Design the upper top of a two-level cabinet, 60 a year. It covers a drawer bay 415 mm wide between two uprights 16 mm thick, and is seen all round. Datum: the bay's centre line for x and the back of the case, 356 mm deep, for y.

Dowels of 6 mm stand up 15 mm: from the front and rear rails at x ±147.5, y 11 and 345; from the uprights at x ±214.5, y 60, 178 and 296.

A steel wall strap, 20 x 1 mm, lies under it on the centre line. It has 5 mm holes every 25 mm, the first at y 12.5. It must come off and go back on 100 mm further out, held at the same two places between y 50 and 100. It pulls rearward with about 76 N.

The top carries 25 kg and must allow repeated sanding. The uprights swell front to back.

The strap decides the thickness as much as the ornaments do. Its two screws are taken out and driven again at each move, so they need a good length of thread. In 28 mm of teak they get pilots 20 mm deep, 62.5 and 87.5 mm from the back, and the upper face stays whole. The strap's hole pitch is 25 mm, so both screws meet holes again after the 100 mm shift. Each takes about 38 N sideways.

The blank is edge-glued with its grain from upright to upright. It then swells front to back with them, and can be glued down over all ten dowels. Their holes are 16 mm deep.

The board measures 443 x 354 mm and sits 2 mm inside the case's front and both sides. A step 8 mm high is routed round those three edges, and the rims are eased to 2 mm. The back is left flush.

The model, in OpenSCAD:

```openscad
// High top.

$fn = 96;

OVERALL_W = 1321;
OVERALL_D = 371;
PLINTH_T = 15;
WIDTH = OVERALL_W - 2 * PLINTH_T;
DEPTH = OVERALL_D - PLINTH_T;
SIDE = 16;
STEP_X = 844;
TALL_BAY = WIDTH - STEP_X - 2 * SIDE;
TOP_T = 28;
TOP_STEP = 8;
TOP_INSETS = [2, 9];
EASE = 2;
DOWEL_D = 6;
DOWEL_L = 30;
DOWEL_IN = 11;
DOWEL_END = 60;
DOWEL_HOLE = DOWEL_L / 2 + 1;
UPRIGHT_DOWELS = [DOWEL_END, DEPTH / 2, DEPTH - DOWEL_END];  // from the back
UPRIGHT_DOWEL_IN = 7;  // from the inner face
STRAP_PITCH = 25;
STRAP_SCREWS = [2.5 * STRAP_PITCH, 3.5 * STRAP_PITCH];
PILOT_4 = 2.8;
STRAP_PILOT = 20;
eps = 0.01;

// A rectangle from the origin with its far top corner eased.
module eased(run, height) {
    hull() {
        square([run - EASE, height]);
        square([run, height - EASE]);
        translate([run - EASE, height - EASE]) circle(r = EASE);
    }
}

// A slab eased along the front and both ends; the back is flush.
module step(bay, inset, height) {
    length = bay + 2 * (SIDE - inset);
    depth = DEPTH - inset;
    intersection() {
        // front
        rotate([90, 0, 90])
            linear_extrude(height = length + 2 * eps, center = true)
                eased(depth, height);
        // both ends
        translate([0, depth + eps, 0])
            rotate([90, 0, 0])
                linear_extrude(height = depth + 2 * eps)
                    for (side = [0, 1])
                        mirror([side, 0]) eased(length / 2, height);
    }
}

// A blind hole up from the underside.
module hole(d, depth) {
    translate([0, 0, -eps]) cylinder(d = d, h = depth + eps);
}

// Two eased steps run along the front and the open ends; the back is flush.
module top(bay) {
    dowels = [
        for (x = [DOWEL_END - bay / 2, bay / 2 - DOWEL_END], y = [DOWEL_IN, DEPTH - DOWEL_IN]) [x, y],
        for (end = [-1, 1], y = UPRIGHT_DOWELS) [end * (bay / 2 + UPRIGHT_DOWEL_IN), y]
    ];
    difference() {
        union() {
            step(bay, TOP_INSETS[0], TOP_T - TOP_STEP);
            step(bay, TOP_INSETS[1], TOP_T);
        }
        for (p = dowels)
            translate(p) hole(DOWEL_D, DOWEL_HOLE);
    }
}

module pilots() {
    for (y = STRAP_SCREWS)
        translate([0, y]) hole(PILOT_4, STRAP_PILOT);
}

difference() {
    top(TALL_BAY);
    pilots();
}
```
